This piece closes the front of a stepper motor, carries its front bearing and bolts it to the machine. We need 20,000 a year.

Datum: flange face and shaft axis, z rearward.

- Machine: NEMA 23. Flange 57.2 mm square, four M5 cap screws on a 47.2 mm square with 8.5 mm heads behind the flange, collar 38.1 ±0.025 mm, 1.6 mm high.
- Stator stack: front face at z = 9, honed bore 32.7 mm. The rotor in it starts at z = 10.7, with an air gap of 0.1 mm.
- Bearing: 22 mm outside, 7 mm wide, front face at z = 0.6. It brings 131 N forward and 61 N sideways. The shaft is 8 mm.
- Winding: 34.6 to 50 mm across, reaching 5.4 mm forward of the stack, with a 0.7 mm bevel on its outer front edge, plus a 0.3 mm insulating lining.
- Four M3 tie screws at (−14.8, 24.5), (−24.5, −14.8), (14.8, −24.5) and (24.5, 14.8). Their heads, 5.5 mm across and 2.1 mm high, stay below the flange face and must earth the piece.

Water jets reach the outside. The shaft has no seal, and IP41 is enough there.

The 0.1 mm air gap decides the machining. A 32.68 mm spigot, 1.2 mm high, enters the stator's bore, and the 22.01 mm bearing seat is turned in the same set-up.

The rest suits die casting in A380, with 2° of draft on the main walls and stock where the lathe cuts. An annular room 6.9 mm deep takes the winding and its lining. Its floor is 1.7 mm thick outside the collar, and the 131 N bends it over the 4.5 mm between collar and flange face with about 131 × 4.5/(π × 38.1 × 1.7²/6) = 10 MPa.

The bearing stands against a lip round a 15 mm shaft hole. The lip is 2.2 mm thick, and 1.2 mm at the four shallow pockets in the collar.

Behind the 5 mm flange the corners are fluted at R4.6 about the mounting holes, so the walls clear the M5 heads by 0.35 mm. The fillet at their foot is only 0.3 mm: it starts 4.6 − 0.3 = 4.3 mm from the hole's axis, 0.05 mm outside the head's edge, where one of 0.5 mm would reach 0.15 mm under it. The tie screws sit in recesses 2.3 mm deep, 0.2 mm below the face, on bare spot faces that carry the earth.

The seat on the stack gets a thin, unbroken film of anaerobic flange sealant at assembly, also round the tie holes. It is only 1 mm wide between these holes and the room, and dry, metal to metal, it would let the jets through to the winding. The film may insulate, so the screw heads carry the earth of this piece, and the rear shield's designer is asked to earth the stack from that end.

Water also reaches the screw heads, as their recesses open at the flange's edge, and a tie hole would lead it through the stack to the rear. So once the screws are tight, neutral-cure silicone fills the 0.25 mm gap round each head; the contact under the head stays bare.

The part in CadQuery (millimetres):

```python
"""Front shield."""

import math
import cadquery as cq

FRAME = 57.2
FLANGE_T = 5
FLANGE_R = 5
FLANGE_EDGE = 0.7
MOUNT_SQUARE = 47.2
MOUNT_D = 5.1
MOUNT_SINK = 6.2
COLLAR_D = 38.1
COLLAR_H = 1.6
RELIEF_D = 47
RELIEF_DEPTH = 0.4
COLLAR_ROOT = 0.2  # the collar is turned this far below the flange face
SHAFT_HOLE = 15
POCKET_AT, POCKET_L, POCKET_W, POCKET_DEPTH = 12.9, 7.8, 4.3, 1
FLUTE_R = 4.6
FLUTE_FOOT_R = 0.3  # a fillet of 0.5 would reach under the heads of the mounting screws
LOBE_R = 3.5
LOBE_X, LOBE_Y = 14.8, 24.5
TIE_SPOTS = [(-LOBE_X, LOBE_Y), (-LOBE_Y, -LOBE_X), (LOBE_X, -LOBE_Y), (LOBE_Y, LOBE_X)]  # tie screws
HOUSING_SPOTS = [(-x, y) for x, y in TIE_SPOTS]  # the spare recesses of the flange
RECESS_D, RECESS_DEPTH = 6.2, 2.3
SPOT_FACE_D = 6  # the tie screws' heads bear on bare metal and earth the front shield
RECESS_GAP = 3  # where a recess opens through the flange's edge
SPARE_D, SPARE_DEPTH = 3, 2
FRONT_L = 9
SPIGOT_H = 1.2
STOCK = 0.4
DRAFT = 2
STEEP_DRAFT = 5  # on shallow pockets and pins
CAST_R = 1
LEAD_IN = 0.3
M3_CLEAR = 3.4
ROTOR_D = 32.5
AIR_GAP = 0.1
BORE = ROTOR_D + 2 * AIR_GAP
FRONT_BEARING_Z = 0.6
SEAT_BORE = 22.01  # the middle of 22 H7
SPIGOT_D = BORE - 0.02
HUB_R = SPIGOT_D / 2 + 0.3
ROOM_R = 25.9
FRONT_FLOOR, FRONT_ROOM_CORNER = 2.1, 1.8


def slope(angle):
    return math.tan(math.radians(angle))


def turned(points):
    """A solid of revolution about z, from (r, z) or (r, z, corner radius)."""
    outline = [p[:2] for p in points]
    section = cq.Sketch().polygon(outline + outline[:1])
    for r, z, radius in (p for p in points if len(p) == 3):
        section = section.reset().vertices(cq.selectors.NearestToPointSelector((r, z, 0))).fillet(radius)
    return cq.Workplane("XZ").placeSketch(section.reset()).revolve(360, (0, 0, 0), (0, 1, 0))


def drafted(sketch, start, end, angle):
    """A prism from z = start to z = end that narrows by the draft angle."""
    return cq.Workplane("XY", origin=(0, 0, start)).placeSketch(sketch).extrude(end - start, taper=angle)


def pin(d, start, end, angle=STEEP_DRAFT):
    """A round core pin or boss, d across at z = start."""
    return turned([(0, start), (d / 2, start), (d / 2 - abs(end - start) * slope(angle), end), (0, end)])


def rounded_square(width, radius):
    return cq.Sketch().rect(width, width).vertices().fillet(radius).reset()


def body_outline():
    """The body's section: a square, fluted at the corners for the heads of the mounting screws."""
    flute = FRAME - MOUNT_SQUARE + 2 * FLUTE_R
    return (
        cq.Sketch()
        .rect(FRAME, FRAME)
        .rarray(FRAME, FRAME, 2, 2)
        .rect(flute, flute, mode="s")
        .reset()
        .vertices("not(<X or >X or <Y or >Y)")
        .fillet(FLUTE_R)
        .reset()
        .vertices("<X or >X or <Y or >Y")
        .fillet(LOBE_R)
        .reset()
    )


def front_shield_casting():
    top, hub_top, seat_floor = FRONT_L + STOCK, FRONT_L + SPIGOT_H, FRONT_BEARING_Z + STOCK
    lean = (top - FRONT_FLOOR) * slope(DRAFT)
    collar, seat = COLLAR_D / 2 + STOCK, SEAT_BORE / 2 - STOCK

    flange = drafted(rounded_square(FRAME, FLANGE_R), FLANGE_T, -STOCK, DRAFT)
    flange = flange.faces("<Z").edges().chamfer(FLANGE_EDGE + STOCK)
    body = drafted(body_outline(), FLANGE_T, top, DRAFT)

    # where the flutes meet the flange
    reach = FRAME / 2 + 1
    blend = (
        cq.Workplane("XY", origin=(0, 0, FLANGE_T - 1))
        .placeSketch(rounded_square(FRAME + 4, FLANGE_R))
        .extrude(1)
        .union(body)
        .edges(cq.selectors.BoxSelector((-reach, -reach, FLANGE_T - 0.1), (reach, reach, FLANGE_T + 0.1), boundingbox=True))
        .fillet(FLUTE_FOOT_R)
        .intersect(
            cq.Workplane("XY", origin=(0, 0, FLANGE_T))
            .placeSketch(rounded_square(FRAME - 0.3, FLANGE_R))
            .extrude(CAST_R)
        )
    )

    casting = (
        flange.union(body)
        .union(blend)
        .cut(pin(RELIEF_D + 0.1, -STOCK, RELIEF_DEPTH))
        .union(pin(2 * collar, RELIEF_DEPTH, -COLLAR_H))
    )
    casting = (
        casting.edges("%CIRCLE")
        .filter(lambda edge: abs(edge.radius() - collar) < 0.01)
        .fillet(CAST_R / 2)
    )

    # Room for the coil ends, and the hub with its bearing pocket
    room = turned([(HUB_R, top), (HUB_R + lean, FRONT_FLOOR, CAST_R), (ROOM_R - lean - FRONT_ROOM_CORNER, FRONT_FLOOR, CAST_R),
                   (ROOM_R - lean + 0.07, FRONT_FLOOR + FRONT_ROOM_CORNER, CAST_R), (ROOM_R, top)])
    bearing_pocket = turned([(0, hub_top), (seat + 0.1, hub_top), (seat - 0.35, seat_floor, CAST_R), (0, seat_floor)])
    pockets = (
        cq.Workplane("XY", origin=(0, 0, -COLLAR_H))
        .polarArray(POCKET_AT, 0, 360, 4)
        .slot2D(POCKET_L, POCKET_W)
        .extrude(POCKET_DEPTH, taper=3 * STEEP_DRAFT)
    )
    casting = (
        casting.union(pin(2 * HUB_R, top, hub_top))
        .cut(room)
        .cut(bearing_pocket)
        .cut(pin(SHAFT_HOLE, -COLLAR_H, seat_floor))
        .cut(pockets)
    )

    gap = (
        cq.Workplane("XY", origin=(0, 0, -STOCK))
        .center(RECESS_D / 2, 0)
        .rect(RECESS_D, RECESS_GAP)
        .extrude(FLANGE_EDGE + 0.1 + STOCK, taper=STEEP_DRAFT)
    )
    for x, y in TIE_SPOTS + HOUSING_SPOTS:
        angle = 90 * round(math.degrees(math.atan2(y, x)) / 90)
        recess = pin(RECESS_D, -STOCK, RECESS_DEPTH - STOCK * ((x, y) in TIE_SPOTS), 1.5 * DRAFT)
        casting = casting.cut(recess.translate((x, y, 0)))
        casting = casting.cut(gap.rotate((0, 0, 0), (0, 0, 1), angle).translate((x, y, 0)))
    for x, y in HOUSING_SPOTS:
        casting = casting.cut(pin(SPARE_D, RECESS_DEPTH, RECESS_DEPTH + SPARE_DEPTH).translate((x, y, 0)))
    return casting


collar = COLLAR_D / 2
spigot = SPIGOT_D / 2
seat = SEAT_BORE / 2
spigot_top = FRONT_L + SPIGOT_H
root = FRONT_L - 0.3

# What the lathe takes off
stator_side = turned([(FRAME, FRONT_L), (HUB_R + 0.5, FRONT_L), (HUB_R + 0.5, root), (spigot, root, 0.2), (spigot, spigot_top - LEAD_IN),
                      (spigot - LEAD_IN, spigot_top), (0, spigot_top), (0, spigot_top + 1), (FRAME, spigot_top + 1)])  # the seat gets a film of flange sealant at assembly
bearing_seat = turned([(0, spigot_top), (seat + LEAD_IN, spigot_top), (seat, spigot_top - LEAD_IN), (seat, FRONT_BEARING_Z, 0.2),
                       (0, FRONT_BEARING_Z)])
flange_side = turned([(FRAME, 0), (collar + 1, 0), (collar + 1, COLLAR_ROOT), (collar, COLLAR_ROOT, 0.2), (collar, LEAD_IN - COLLAR_H),
                      (collar - LEAD_IN, -COLLAR_H), (FRAME, -COLLAR_H)])

shield = front_shield_casting().cut(stator_side).cut(bearing_seat).cut(flange_side)
shield = (
    shield.copyWorkplane(cq.Workplane("YX"))
    .rarray(MOUNT_SQUARE, MOUNT_SQUARE, 2, 2)
    .cskHole(MOUNT_D, MOUNT_SINK, 90, FLANGE_T)
)
shield = shield.cut(cq.Workplane("XY").pushPoints(TIE_SPOTS).circle(M3_CLEAR / 2).extrude(FRONT_L + 1))
shield = shield.cut(cq.Workplane("XY").pushPoints(TIE_SPOTS).circle(SPOT_FACE_D / 2).extrude(RECESS_DEPTH))

result = shield
```
